A small gearbox, used four times in a toy robot, needs 800,000 of these last-stage gears a year. The gear takes a 2.5:1 reduction from a 12-tooth pinion of module 0.5 and 20°, with a profile shift of 0.3, whose axis is 10.6 mm away, and turns a 2.5 mm steel shaft that is knurled under it. Measured from the gearbox's centre plane, bearing faces stand at 6.2 mm on both sides, the pinion's teeth are free from 1.2 to 6 mm, and a worm wheel of 13 mm diameter on the pinion's axis fills the first 1.2 mm on each side; the design torque is 0.25 N m, when the robot is pressed down centrally and pushed with its drive at rest.

A ratio of 2.5 on 12 teeth gives 30 teeth and a 16 mm tip diameter. The worm wheel reaches to within 4.1 mm of this gear's axis, so the teeth cannot run across the centre plane. They start at 1.6 mm, clear of the wheel by 0.4 mm, and end at 6 mm. Past the wheel there is only a 5.7 mm hub.

I mould it in acetal, which needs no cutting and runs with little grease. Torque of 0.25 N m is 33 N at the pitch circle. Over 4.4 mm of face that gives 33 / (4.4 × 0.5 × 0.36) = 42 MPa at the tooth root, acceptable for a rare overload.

The hub is 12 mm long and bored 0.06 mm under the shaft, so the knurl bites along its whole length. It also sets the end play, 0.2 mm a side. A recess behind the 2 mm web leaves a rim about 1.5 mm thick under the teeth, which helps them to stay round.

The part in build123d (millimetres):

```python
"""Output gear."""

import math
from build123d import *

SLOPE = math.tan(math.radians(1))  # draft
MODULE = 0.5
BACKLASH = 0.06
PINION_SHIFT = 0.3
PINION_TEETH = 12
OUTPUT_TEETH = 30
WHEEL_FACE = 2.4
GEAR_HUB = 6
SHAFT = 2.5
GRIP = 0.06


def spot(axes, along, across, out):
    return Vector(*((along, across, out)[axes.index(k)] for k in "xyz"))


def rod(axes, u, v, start, end, d, slope=0):
    """A round bar along the last of axes, narrowing towards end by slope."""
    plane, length = Plane(spot(axes, u, v, start), z_dir=spot(axes, 0, 0, end - start)), abs(end - start)
    return Solid.make_cone(d / 2, d / 2 - slope * length, length, plane) if slope else Solid.make_cylinder(d / 2, length, plane)


def teeth(count, phase=0):
    """The outline of an involute spur gear of 20 degrees, with a tooth at the angle phase. The pinions' profile is shifted, for thick roots and a long contact."""
    pitch, pressure, shift = MODULE * count / 2, math.radians(20), MODULE * PINION_SHIFT * (count == PINION_TEETH)
    base, tip, root = pitch * math.cos(pressure), pitch + shift + MODULE, pitch + shift - 1.4 * MODULE
    involute, thick = lambda a: math.tan(a) - a, math.pi * MODULE / 2 + 2 * shift * math.tan(pressure) - BACKLASH
    half = lambda r: thick / (2 * pitch) + involute(pressure) - involute(math.acos(min(base / r, 1)))
    at = lambda r, a: Vector(r * math.cos(a), r * math.sin(a))
    edges, step = [], 2 * math.pi / count
    for k in range(count):
        a = math.radians(phase) + k * step
        edges += [Edge.make_three_point_arc(*(at(r, a - half(r)) for r in (root, pitch + shift, tip))), Edge.make_line(at(tip, a - half(tip)), at(tip, a + half(tip))),
                  Edge.make_three_point_arc(*(at(r, a + half(r)) for r in (tip, pitch + shift, root))), Edge.make_line(at(root, a + half(root)), at(root, a + step - half(root)))]
    return Face(Wire(edges))


low = WHEEL_FACE / 2 + 0.4
with BuildPart() as part:
    extrude(teeth(OUTPUT_TEETH).moved(Pos(0, 0, low)), GEAR_HUB - low)
    add(rod("xyz", 0, 0, low, GEAR_HUB - 2, 10.6, SLOPE), mode=Mode.SUBTRACT)
    add(rod("xyz", 0, 0, GEAR_HUB, -GEAR_HUB, 5.7, SLOPE))
    Hole((SHAFT - GRIP) / 2)

result = part.part
```
